The tail of a quadcopter needs one part to carry its antennas. Datum: deck level, midway between the two tail posts, mm.

- The posts are 5 mm round, 20 mm tall and 24 mm apart. The part holds on to them without screws.
- A circuit board ends 3.75 mm ahead of the post line.
- An SMA socket (1/4-36 thread, 8 mm across flats) points backward and must not turn when an antenna is screwed on. Its lead comes from the front or over the top.
- Two 3 mm aerial tubes point backward and outward, level, at 90° to each other, low down to pass under the propellers. Their wires enter from the front.
- A top plate 2 mm thick is screwed onto the posts, with an ear of 3.5 mm radius round each.
- A battery lies above, on the plate's screw heads, from 23.6 mm up.
- Antennas get knocked in crashes; the part should give, not break.
- 600 a year, with little money for tooling.

Holding without screws and giving way in a crash both call for a rubbery plastic, so this is moulded TPU. Two sleeves 10 mm high, bored 4.7 mm, stretch about 6 % over the posts. They reach 3.5 mm ahead of the post line and clear the board.

The mould parts at the front face of the block, with 1 degree of draft and one slide for the sleeves. The block is 23.5 mm high, just under the battery. Its socket hole, 6.5 mm, lies 10 mm up in a 2.2 mm wall, behind a hexagonal seat of 8.3 mm that stops the socket turning. A channel leads its cable up over a small bead.

The aerial bores slant at 45 degrees, which would need two more slides, so they are drilled in a jig. At 2.8 mm they grip the 3 mm tubes. Hollows in the back and underside keep the walls even.

CAD program (CadQuery, mm):

```python
"""Tail holder."""

import math
import cadquery as cq

lead_in = 0.3  # where an aerial tube enters its bore
sleeve_d, sleeve_bore, sleeve_h = 7, 4.7, 10  # the tail holder's sleeves, stretched over the tail posts
tail_x = 12
draft = 1
holder_w, holder_front, holder_back, holder_h = 19.4, 7, 15, 23.5  # no higher than the top plate's screws: the battery lies over it
wing_tip, wing_waist, wing_back, wing_h = 15.6, 14, 10.5, 23
ledge_size, ledge_at = (3.6, 0.8, 0.5), (11.8, 21.2)  # across the face of each wing
foot_w, foot_h, foot_corner = 32, 6.5, 6
channel_w, channel_depth, channel_h, bead_h, bead_t = 5.4, 2.5, 22, 1, 0.6
sma_hole, sma_flats, sma_wall, sma_h = 6.5, 8.3, 2.2, 10  # standard SMA bulkhead socket: 1/4-36 thread, 8 across flats
peg_w, peg_t = 3, 1.6
lug_hollow_size, lug_hollow_y, lug_hollow_depth = (4.4, 3), 5.2, 8.5  # from below, behind each post
hollows = [(15, 4, 18, 3.5), (11, 3, 3, 4)]  # in the back, for even walls: width, height, level and depth
aerial_d, aerial_depth, aerial_x, aerial_h, aerial_angle = 2.8, 11, 5.5, 3.2, 45


def both(*points):
    """Points of the right half, each with its twin on the left."""
    return [(side * x, y) for x, y in points for side in (-1, 1)]


def across(y):
    """The upright plane at y; its normal points to the nose."""
    return cq.Workplane("XZ", origin=(0, y, 0))


def holder_sleeves():
    """The sleeves, widening towards the block, with sloping tops."""
    front, back = sleeve_d / 2, sleeve_d / 2 + 0.2
    lean = math.asin((back - front) / holder_front)
    c, s = math.cos(lean), math.sin(lean)
    slope = math.tan(math.radians(draft))
    side_view = (
        cq.Workplane("YZ")
        .polyline([(-sleeve_d, 0), (holder_front, 0), (holder_front, sleeve_h + holder_front * slope),
                   (-sleeve_d, sleeve_h - sleeve_d * slope)])
        .close()
        .extrude(foot_w, both=True)
    )
    return (
        cq.Workplane("XY", origin=(tail_x, 0, 0))
        .moveTo(-back * c, holder_front - back * s)
        .lineTo(-front * c, -front * s)
        .threePointArc((0, -front), (front * c, -front * s))
        .lineTo(back * c, holder_front - back * s)
        .threePointArc((0, holder_front + back), (-back * c, holder_front - back * s))
        .close()
        .extrude(sleeve_h + 1)
        .mirror("YZ", union=True)
        .intersect(side_view)
    )


def holder_wings():
    """Wings behind the posts and the top plate's ears."""
    right = [(foot_w / 2, 0), (foot_w / 2, sleeve_h + 0.5), (wing_waist, sleeve_h + 2.5), (wing_waist, wing_h - 5.5),
             (wing_tip, wing_h - 3.5), (wing_tip, wing_h - 2), (wing_tip - 2.5, wing_h)]
    points = right + [(-x, z) for x, z in reversed(right)]
    depth = wing_back - holder_front
    front = cq.Wire.makePolygon([cq.Vector(x, holder_front, z) for x, z in points], close=True)
    back = front.offset2D(-depth * math.tan(math.radians(draft)), "intersection")[0]
    return cq.Solid.makeLoft([front, back.moved(cq.Location(cq.Vector(0, depth, 0)))], True)


def holder_recesses():
    """What is hollow in the tail holder's front: the socket's seat, and the channel for a lead, which runs over a bead to the top."""
    recesses = (  # keeps the socket from turning
        across(holder_front)
        .moveTo(0, sma_h)
        .polygon(6, sma_flats / math.cos(math.pi / 6))
        .extrude(holder_front + sma_wall - holder_back, taper=draft)
    )
    for low, high, depth in ((sma_h, channel_h - bead_h, channel_depth), (sma_h, holder_h + 1, channel_depth - bead_t),
                             (channel_h, holder_h + 1, holder_back - holder_front)):
        recesses = recesses.union(
            across(holder_front).moveTo(0, (low + high) / 2).rect(channel_w, high - low).extrude(-depth, taper=draft)
        )
    return recesses


def aerial_mouths():
    """Where each aerial bore leaves the holder's foot; the normals point along the tubes."""
    reach = (foot_w / 2 - foot_corner - aerial_x + holder_back - holder_front) * math.cos(math.radians(aerial_angle))
    angle = math.radians(aerial_angle)
    ways = [(side, cq.Vector(side * math.sin(angle), math.cos(angle), 0)) for side in (-1, 1)]
    return [cq.Plane(cq.Vector(side * aerial_x, holder_front, aerial_h) + way * reach, xDir=(0, 0, 1), normal=way)
            for side, way in ways]


def holder_moulding():
    # block and foot
    corner = 0.8
    block = (
        across(holder_front)
        .moveTo(-holder_w / 2, 0)
        .lineTo(holder_w / 2, 0)
        .lineTo(holder_w / 2, holder_h - corner)
        .tangentArcPoint((-corner, corner))
        .lineTo(-holder_w / 2 + corner, holder_h)
        .tangentArcPoint((-corner, -corner))
        .close()
        .extrude(holder_front - holder_back, taper=draft)
    )
    foot = across(holder_front).moveTo(0, foot_h / 2).rect(foot_w, foot_h).extrude(holder_front - holder_back, taper=draft)
    ledges = across(holder_front).pushPoints(both(ledge_at)).rect(*ledge_size[:2]).extrude(ledge_size[2], taper=draft)
    # peg that the lead is hitched round
    peg = (
        across(holder_back)
        .moveTo(0, (channel_h + holder_h) / 2)
        .rect(peg_w, holder_h - channel_h)
        .extrude(peg_t, taper=draft)
    )
    holder = (
        block.union(foot)
        .union(holder_wings())
        .union(holder_sleeves())
        .union(ledges)
        .cut(holder_recesses())
        .union(peg)
    )
    for width, height, level, depth in hollows:
        holder = holder.cut(
            across(holder_back).moveTo(0, level).rect(width - 2, height - 2).offset2D(1).extrude(depth, taper=draft)
        )
    holder = holder.cut(across(holder_back).moveTo(0, sma_h).circle(sma_hole / 2).extrude(sma_wall))
    below = cq.Workplane(cq.Plane(origin=(0, 0, 0), xDir=(1, 0, 0), normal=(0, 0, -1)))
    holder = (
        holder.copyWorkplane(below)
        .pushPoints(both((tail_x, 0)))
        .cskHole(sleeve_bore, sleeve_bore + 0.8, 90, depth=sleeve_h + 1)
    )
    lug_w, lug_l = lug_hollow_size
    holder = holder.cut(
        cq.Workplane("XY")
        .pushPoints(both((tail_x, lug_hollow_y)))
        .rect(lug_w - 1.6, lug_l - 1.6)
        .offset2D(0.8)
        .extrude(lug_hollow_depth, taper=draft)
    )
    for mouth in aerial_mouths():  # corners cut square to the tubes
        holder = holder.cut(cq.Workplane(mouth).rect(2 * foot_w, 2 * foot_w).extrude(foot_w))
    return holder


holder = holder_moulding()
for mouth in aerial_mouths():  # the receiver's aerials enter their tubes from the front
    holder = holder.copyWorkplane(cq.Workplane(mouth)).cskHole(aerial_d, aerial_d + 2 * lead_in, 90, depth=aerial_depth)

result = holder
```
